Holds a drone's radio receiver and two antennas behind its rear posts. Datum: midway between the posts, on the lower plate's top face.

- Posts: 12.75 mm to each side, 25 mm tall, 5.5 mm across near the ends. The part goes on from above, before the upper plate closes the posts.
- Receiver: 17 wide, 3.5 thick, 11 high; front face 4 aft, centre 17 up.
- Receiver antenna: a cross rod, 4.4 across over its middle 29, 18.5 aft and 1 below, 146 from tip to tip, with its cable at the middle.
- Video antenna: a 2.8 stalk leaning 45° aft, from 11 aft and 10.3 up.
- The 7.2 mm battery lead rises over the middle at the top.
- Floor 11 below; propellers from 20 to each side, 11 up, so that they pass over the cross rod.
- The antennas weigh 3 g at most and see 50 g knocks.
- No tools to swap an antenna. 2,000 a year, outdoors.

Everything here is light and must be gripped without screws, so one TPU moulding holds it all by being slightly too small.

Sleeves with 5.2 mm bores stretch over the 5.5 mm posts. They are cut away at mid height, which leaves about 6 mm at each end, where the posts are thickest. The receiver's pocket is 16.7 mm wide for 17 mm. The bores for rod and stalk are 4.1 and 2.5 mm, each 0.3 mm under size.

The cross rod slides in from the side, and a groove beside its bore gives the cable a way in. A hollow inside takes both antennas' cables. The stalk gets a round boss along its axis for a longer grip. A scoop 11 mm wide at the top clears the battery lead.

The mould parts on the middle plane, with slides for the sleeves and the front pockets. The 45° bore lines up with none of these, so it is drilled afterwards. The grip in a crash is to be tested.

The part in CadQuery (millimetres):

```python
"""Tail holder. Slides over the rear standoffs; grips both antennas and the receiver.

The origin lies on the floor, 65 in front of the brief's datum and 11 below it; +y points aft and +z up.
"""

import math
import cadquery as cq

ARM_Z = 5
ARM_T = 4
PLATE_T = 2
BAY_H = 25
DECK_Z = ARM_Z + ARM_T
BAY_Z = DECK_Z + PLATE_T
TOP_Z = BAY_Z + BAY_H
POST_X = 12.75
TAIL_Y = 65
TPU_GRIP = 0.3  # by which a TPU seat is smaller than what it holds
POST_D = 5.5
RX_SIZE, RX_Z = (17, 3.5, 11), 28
RX_SEAT_W = RX_SIZE[0] - TPU_GRIP
HOLDER_FACE, SLEEVE_D, SLEEVE_BORE = 69, 8.4, POST_D - TPU_GRIP
DIPOLE_Y = 83.5
DIPOLE_Z = 10
DIPOLE_D = 4.4
STALK_Y, STALK_Z, STALK_LEAN, STALK_D, STALK_BOSS = 76, 21.3, 45, 2.8, 10.5
DIPOLE_BORE, STALK_BORE = DIPOLE_D - TPU_GRIP, STALK_D - TPU_GRIP


def outline(plane, corners, radius=0):
    """A closed path through the corners (x, y) or (x, y, radius), joined by tangent arcs."""
    points, turns = [cq.Vector(c[0], c[1]) for c in corners], []
    for k, (corner, p) in enumerate(zip(corners, points)):
        r = corner[2] if len(corner) > 2 else radius
        if r == 0:
            turns.append((p, None, p))
            continue
        a, b = (points[k - 1] - p).normalized(), (points[(k + 1) % len(points)] - p).normalized()
        half = a.getAngle(b) / 2
        turns.append((p + a * (r / math.tan(half)), p + (a + b).normalized() * (r / math.sin(half) - r), p + b * (r / math.tan(half))))
    first = turns[-1][2]
    wire = cq.Workplane(plane).moveTo(first.x, first.y)
    for start, middle, end in turns:
        wire = wire.lineTo(start.x, start.y)
        if middle is not None:
            wire = wire.threePointArc((middle.x, middle.y), (end.x, end.y))
    return wire.close()


def across_y(half):
    """A half outline and its mirror image across the y axis."""
    return [*half, *((-c[0], *c[1:]) for c in reversed(half))]


def pairs(*ys):
    return [(side * POST_X, y) for y in ys for side in (-1, 1)]


HOLDER_SIDE = [(60, BAY_Z, 0), (60, TOP_Z, 0), (HOLDER_FACE, TOP_Z, 0), (71.5, 38.4), (75.5, 38.7), (82.5, 31.5), (78.1, 23.5), (87.7, 14.3), (87.7, 8.2), (84.3, 4), (80, 3.4), (73, BAY_Z)]
HOLDER_WINDOW, HOLDER_ROUND = (17, 30.5), 0.8
LEAD_SCOOP, LEAD_SCOOP_W = [(66, 31.8), (76, 42.4), (66, 42.4)], 11
FEED_D, FEED_Z, FEED_GROOVE_D = 2.6, DIPOLE_Z + 1.5, 1.4
STALK_PLANE = cq.Plane(origin=(0, STALK_Y, STALK_Z), xDir=(1, 0, 0), normal=(0, math.sin(math.radians(STALK_LEAN)), math.cos(math.radians(STALK_LEAN))))


def tail_bay():
    """The hollow for the antennas' cables and the one behind the receiver, open toward the front"""
    cables = outline("YZ", [(60, 9), (78, 9), (80, 14), (80, 17.3), (STALK_Y, STALK_Z), (60, STALK_Z)]).extrude(RX_SIZE[0] / 2, both=True)
    receiver = outline("YZ", [(60, RX_Z - 3), (75.5, RX_Z - 3), (78.5, RX_Z + 2), (77, RX_Z + 5), (60, RX_Z + 5)]).extrude(RX_SIZE[0] / 2 - 2, both=True)
    return cables.union(receiver)


drilled = True

plan = across_y([(8.6, HOLDER_FACE), (8.6, TAIL_Y), (POST_X + SLEEVE_D / 2 - 0.1, TAIL_Y), (14.3, 72, 6), (11.5, 90)])
(low, high), bay = HOLDER_WINDOW, tail_bay()

holder = (
    outline("XY", plan)
    .extrude(45)
    .intersect(outline("YZ", HOLDER_SIDE, 1).extrude(20, both=True))
)
holder = (
    holder.edges()
    .filter(
        lambda e: abs(e.positionAt(0.5).x) > 11
        and e.positionAt(0.5).y > HOLDER_FACE
        and abs(e.tangentAt(0.5).x) < 0.6
        and e.Length() < BAY_H
    )
    .fillet(HOLDER_ROUND)
)

sleeves = cq.Workplane("XY", origin=(0, 0, BAY_Z)).pushPoints(pairs(TAIL_Y)).circle(SLEEVE_D / 2).extrude(BAY_H)
boss = cq.Workplane(STALK_PLANE).workplane(offset=2).circle(3).extrude(STALK_BOSS - 2)
holder = holder.union(sleeves).union(boss)

window = outline("YZ", [(55, low, 0), (TAIL_Y + 3, low), (TAIL_Y + 3, high), (55, high, 0)], 2).extrude(20, both=True)
bores = cq.Workplane("XY").pushPoints(pairs(TAIL_Y)).circle(SLEEVE_BORE / 2).extrude(45)
scoop = outline("YZ", LEAD_SCOOP).extrude(LEAD_SCOOP_W / 2, both=True)
seat = cq.Workplane("XY", origin=(0, HOLDER_FACE, RX_Z)).box(RX_SEAT_W, 2 * RX_SIZE[1], RX_SIZE[2])
holder = holder.cut(window).cut(bores).cut(scoop).cut(seat).cut(bay)

feed = cq.Workplane("XZ", origin=(0, DIPOLE_Y, FEED_Z)).circle(FEED_D / 2).extrude(10)
dipole = cq.Workplane("YZ", origin=(0, DIPOLE_Y, DIPOLE_Z)).circle(DIPOLE_BORE / 2).extrude(20, both=True)
# the coaxial cable lies here while the dipole slides in
groove = cq.Workplane("YZ", origin=(0, DIPOLE_Y - DIPOLE_BORE / 2 + 0.1, FEED_Z)).circle(FEED_GROOVE_D / 2).extrude(20)
holder = holder.cut(feed).cut(dipole).cut(groove)

if drilled:
    holder = holder.cut(cq.Workplane(STALK_PLANE).workplane(offset=-2).circle(STALK_BORE / 2).extrude(STALK_BOSS + 2))

result = holder
```
